- Job: the still foot of a flying finger spinner. The thumb holds it, and the toy stands on it.
- Heights count from the floor under the toy.
- Spindle: steel, 1.99 mm, on the axis. Its lower end is at 3.8 mm, and its lowest 4.5 mm are knurled. This part must stay on it without other help.
- Rotor: a gear with a 2.05 mm bore and a 3.6 mm square foot turns on the spindle. At rest it must lie on this part at 10.5 mm.
- Propeller: boss 9.2 mm across, underside at 10.6 mm. The blades sweep just above that height and blow down through this part.
- Guard cage: turns round this part. Its inner ring has a radius of 22.8 mm, and it is fitted last, from below.
- Load: a pinch of 30 N on the axis, into the spindle's end. Falls also hit the edge.
- Indoor use by children; 300,000 a year.

The thumb needs a wide pad and the propeller needs a free outlet, so the cap is an open wheel: 32 mm across and 6 mm high at the rim, with a disc, a hoop and four spokes. The face is dished 2.6 mm for the thumb.

I mould it in PP, which gives in a fall. The spokes are ribs about 1 mm thick. They are 5.1 mm deep at a central drum and 4.3 mm at the rim, because bending is greatest at the root.

The 1.90 mm bore is 0.09 mm tight on the knurl. With 0.045 mm of scatter either way it is still tight. The bore ends in a floor at 3.8 mm, so the spindle's end takes the pinch and the press fit does not have to. The stem's nose stops at 10.5 mm and carries the rotor. The drum stops at 10.0 mm, 0.6 mm under the propeller's boss.

The model, in OpenSCAD:

```openscad
// Lower cap.

$fn = 192;

DRAFT = 0.9;
SPINDLE_Z = 3.8;
CAP_BORE = 1.9;
GEAR_FOOT = 10.5;
PROP_HUB_D = 9.2;
CAP_WALL = 1;
CAP_SPOKES = 4;
CAP_NOSE_D = 3;
CAP_EYE_D = 1.1;
CAP_EYE_DEPTH = 0.3;
LOWER_CAP_R = 16;
LOWER_CAP_H = 6;
LOWER_DISC_R = 6.4;
LOWER_HOOP_R = 10.4;
LOWER_DISH_Z = 2.6;
LOWER_SPOKE_W = 1.2;
STEM_D = 4.2;

nose = GEAR_FOOT;  // the rotor lies on it at rest
drum_r = PROP_HUB_D / 2;
drum_top = nose - 0.5;
inner = LOWER_CAP_R - CAP_WALL;
eps = 0.01;

function lean(height, angle = DRAFT) = height * tan(angle);

// Rough height of the finger dish, for the tops of disc and hoop; the arc that is cut lies up to 0.4 higher towards the rim.
function lower_dish(r) = LOWER_DISH_Z * (1 - pow(r / inner, 2));

// A solid of revolution from [radius, height] points.
module turned_section(points) {
    rotate_extrude() polygon(points);
}

// A block along +x, `width` wide at z0 and wider by the draft towards z1.
module drafted_block(r0, r1, width, z0, z1) {
    flare = lean(abs(z1 - z0));
    translate([r0, 0, 0])
        rotate([90, 0, 90])
            linear_extrude(r1 - r0)
                polygon([[-width / 2, z0], [width / 2, z0], [width / 2 + flare, z1], [-width / 2 - flare, z1]]);
}

// A cap's bore, 0.09 tight on the spindle's knurled end, with a lead-in and a floor that takes the pinch
module spindle_socket(mouth, floor_z) {
    turned_section([[0, mouth + eps], [CAP_BORE / 2 + 0.1, mouth + eps], [CAP_BORE / 2 + 0.1, mouth],
                    [CAP_BORE / 2, mouth - 0.3], [CAP_BORE / 2, floor_z], [0, floor_z]]);
}

// Spokes: tall ribs from the rim to the drum, and inside the drum to the stem
module spokes() {
    difference() {
        for (k = [0 : CAP_SPOKES - 1])
            rotate([0, 0, k * 360 / CAP_SPOKES])
                drafted_block(STEM_D / 2 - 0.4, inner + 0.4, LOWER_SPOKE_W - 0.2, LOWER_CAP_H + 1.5, 0);
        turned_section([[drum_r - 0.3, LOWER_CAP_H + 1.6], [LOWER_CAP_R, LOWER_CAP_H - 1.6], [LOWER_CAP_R, drum_top]]);
    }
}

// Disc, drum and stem
module hub() {
    turned_section([[0, 0], [LOWER_DISC_R, 0], [LOWER_DISC_R, lower_dish(LOWER_DISC_R) + CAP_WALL],
                    [drum_r + 0.08, LOWER_DISH_Z + CAP_WALL], [drum_r, drum_top], [drum_r - 0.9, drum_top],
                    [drum_r - 1, LOWER_DISH_Z + CAP_WALL], [STEM_D / 2, LOWER_DISH_Z + CAP_WALL],
                    [STEM_D / 2 - 0.1, drum_top], [CAP_NOSE_D / 2 + 0.1, nose], [0, nose]]);
}

module hoop() {
    top = lower_dish(LOWER_HOOP_R) + 1.4;
    turned_section([[LOWER_HOOP_R - 0.55, 0], [LOWER_HOOP_R + 0.55, 0], [LOWER_HOOP_R + 0.5, top], [LOWER_HOOP_R - 0.5, top]]);
}

// the dish for the fingertip
module dish() {
    edge_r = inner + 0.5;
    drop = LOWER_DISH_Z - 0.2;
    dish_r = (edge_r * edge_r + drop * drop) / (2 * drop);
    sweep = asin(edge_r / dish_r);
    steps = 40;
    turned_section(concat(
        [[0, -1], [edge_r, -1]],
        [for (k = [steps : -1 : 0])
            let (a = sweep * k / steps)
            [dish_r * sin(a), LOWER_DISH_Z - dish_r * (1 - cos(a))]]
    ));
}

// The rim, with its lower edges rounded
module rim(radius = 0.4) {
    rotate_extrude()
        hull() {
            offset(r = radius) offset(delta = -radius)
                polygon([[inner - 0.15, 0], [LOWER_CAP_R - 0.1, 0], [LOWER_CAP_R, LOWER_CAP_H], [inner, LOWER_CAP_H]]);
            polygon([[inner, LOWER_CAP_H], [inner + CAP_WALL / 2, LOWER_CAP_H - 1], [LOWER_CAP_R, LOWER_CAP_H]]);
        }
}

module lower_cap() {
    difference() {
        union() {
            difference() {
                union() {
                    spokes();
                    hub();
                    hoop();
                }
                dish();
            }
            rim();
        }
        spindle_socket(nose, SPINDLE_Z);
        translate([0, 0, LOWER_DISH_Z])
            cylinder(h = 2 * CAP_EYE_DEPTH, r = CAP_EYE_D / 2, center = true);
    }
}

lower_cap();
```
